The upper deck of a quadcopter carries the battery on top and the video unit below, on four M3 standoffs at x ±32.5, y ±22 from the craft's centre, x aft. A 250 g pack, held by a 20 mm strap that comes up ahead of and behind it, presses with 20 N on an area 31.5 mm long centred at x 3.8; an action camera mount takes M3 screws at (-41, ±13) and can push 100 N aft on the deck's front edge at x -55; a tail holder takes one at (64, 0). The video unit hangs on M2 screws on a 20 mm square centred at x 42, and two 4 mm battery leads rise at x -38. Propellers sweeping 129.4 mm turn about (±68.5, ±86) just under deck level. Yearly need: 400.

The propeller discs limit this plate at the tail, where its edge passes them with about 3 mm to spare. Between the standoffs its waist is 33 mm wide.

It is routed from 2.5 mm phenolic laminate: cheap sheet, no tool, and many openings in one program.

The strap slots cut deepest. At x -14 a 22 mm slot leaves 11 mm of the waist. The front standoffs carry 8.8 N of the battery's 20 N, so the moment there is 8.8 × 18.5 = 163 N mm and the stress 163 / 11.5 = 14 MPa, well inside the laminate's roughly 100 MPa. A second front slot, 4.2 mm further forward, lets the strap fit a wider pack.

A 10.5 × 5.5 mm hole passes both battery leads. The triangles and the tail window save mass.

The part in FreeCAD (millimetres):

```python
"""Top plate."""

import math

import FreeCAD as App
import Part
from FreeCAD import Vector

M2 = 2.0
M2_CLEAR = 2.3
M3_CLEAR = 3.2
POST_X, POST_Y = 32.5, 22.0  # the standoffs stand on the arms' centre lines
TOP_T = 2.5
EDGE_CHAMFER = 0.5
TOP_OUTLINE = [(-55, 13.5, 1.5), (-49, 16.8, 6), (-38, 17.2, 2.5), (-36.5, 26, 3.8), (-30, 26.2, 4), (-21, 16.5, 8), (21, 16.5, 8), (30, 26.8, 5), (67.5, 15.5, 1.2), (59, 8, 1.6), (68.5, 4, 3)]
STRAP_SLOTS = [(-18.2, 22.0), (-14.0, 22.0), (22.3, 24.0)]  # x and length, for 20 mm webbing
SLOT_W = 2.1
LEAD_HOLE_X, LEAD_HOLE = -37.8, (10.5, 5.5)
TOP_TRIANGLE = [(-26.8, 18, 1.1), (-17, 13, 1.1), (-26, 12.8, 1.1)]
TOP_WINDOW = [(40, 0, 1.2), (46, 4, 2), (54, 1.6, 1.2)]
VTX_X, VTX_PITCH = 42.0, 20.0  # the video units' standard 20 mm M2 hole square
VTX_SLOT_SWEEP = 4.2
GILL_SLOT = ((40.0, 7.5), (47.0, 15.5))
TIE_HOLE_AT = (28.3, 13.5)
MOUNT_SCREW_X, MOUNT_SCREW_Y = -41.0, 13.0
TAIL_SCREW_X = 64.0
ROTORS = {"front left": (-1, -1, 177), "front right": (-1, 1, 179), "rear right": (1, 1, -11), "rear left": (1, -1, 6)}
CORNERS = [(sx, sy) for sx, sy, _ in ROTORS.values()]
SIDES = (-1, 1)


def both_sides(half):
    """A whole outline from the corners on its +y side."""
    return half + [(x, -y, *rest) for x, y, *rest in reversed(half) if y]


def outline(corners):
    """A face through corners (x, y, radius)."""
    points = [Vector(x, y, 0) for x, y, _ in corners]
    arcs = []
    for i, (_, _, radius) in enumerate(corners):
        corner = points[i]
        back = (points[i - 1] - corner).normalize()
        ahead = (points[(i + 1) % len(points)] - corner).normalize()
        half_angle = back.getAngle(ahead) / 2
        setback = radius / math.tan(half_angle)
        middle = (back + ahead).normalize() * (radius / math.sin(half_angle) - radius)
        arcs.append((corner + back * setback, corner + middle, corner + ahead * setback))
    edges = []
    for i, arc in enumerate(arcs):
        edges.append(Part.LineSegment(arcs[i - 1][2], arc[0]).toShape())
        edges.append(Part.Arc(*arc).toShape())
    return Part.Face(Part.Wire(edges))


def slot(start, end, width):
    """A round-ended slot face, its end arcs centred on start and end."""
    a, b = Vector(*start, 0), Vector(*end, 0)
    along = (b - a).normalize() * (width / 2)
    across = Vector(-along.y, along.x, 0)
    return Part.Face(Part.Wire([
        Part.LineSegment(a + across, b + across).toShape(),
        Part.Arc(b + across, b + along, b - across).toShape(),
        Part.LineSegment(b - across, a - across).toShape(),
        Part.Arc(a - across, a - along, a + across).toShape(),
    ]))


def cross_slot(x, length, width):
    """A slot along y, centred on y = 0, of the given overall length."""
    reach = (length - width) / 2
    return slot((x, -reach), (x, reach), width)


def four(x, y):
    return [(sx * x, sy * y) for sx, sy in CORNERS]


def rim_of(part):
    return [e for e in part.Edges if abs(e.CenterOfMass.z - TOP_T) < 1e-4]


up = Vector(0, 0, TOP_T)
plate = outline(both_sides(TOP_OUTLINE)).extrude(up)
plate = plate.makeChamfer(EDGE_CHAMFER, rim_of(plate))

openings = [outline(both_sides(TOP_WINDOW))]
for x, length in STRAP_SLOTS:
    openings.append(cross_slot(x, length, SLOT_W))
openings.append(cross_slot(LEAD_HOLE_X, *LEAD_HOLE))
holes = []
for side in SIDES:
    openings.append(outline([(x, side * y, r) for x, y, r in TOP_TRIANGLE]))
    openings.append(slot(*[(x, side * y) for x, y in GILL_SLOT], SLOT_W))
    for x in (VTX_X - VTX_PITCH / 2, VTX_X + VTX_PITCH / 2):
        openings.append(slot((x, side * VTX_PITCH / 2), (x + VTX_SLOT_SWEEP, side * (VTX_PITCH / 2 + VTX_SLOT_SWEEP)), M2_CLEAR))
    holes.append(Part.makeCylinder(M2 / 2, TOP_T, Vector(TIE_HOLE_AT[0], side * TIE_HOLE_AT[1], 0)))
for x, y in [*four(POST_X, POST_Y), *[(MOUNT_SCREW_X, side * MOUNT_SCREW_Y) for side in SIDES], (TAIL_SCREW_X, 0)]:
    holes.append(Part.makeCylinder(M3_CLEAR / 2, TOP_T, Vector(x, y, 0)))

result = plate.cut([face.extrude(up) for face in openings] + holes)
Part.show(result)
```
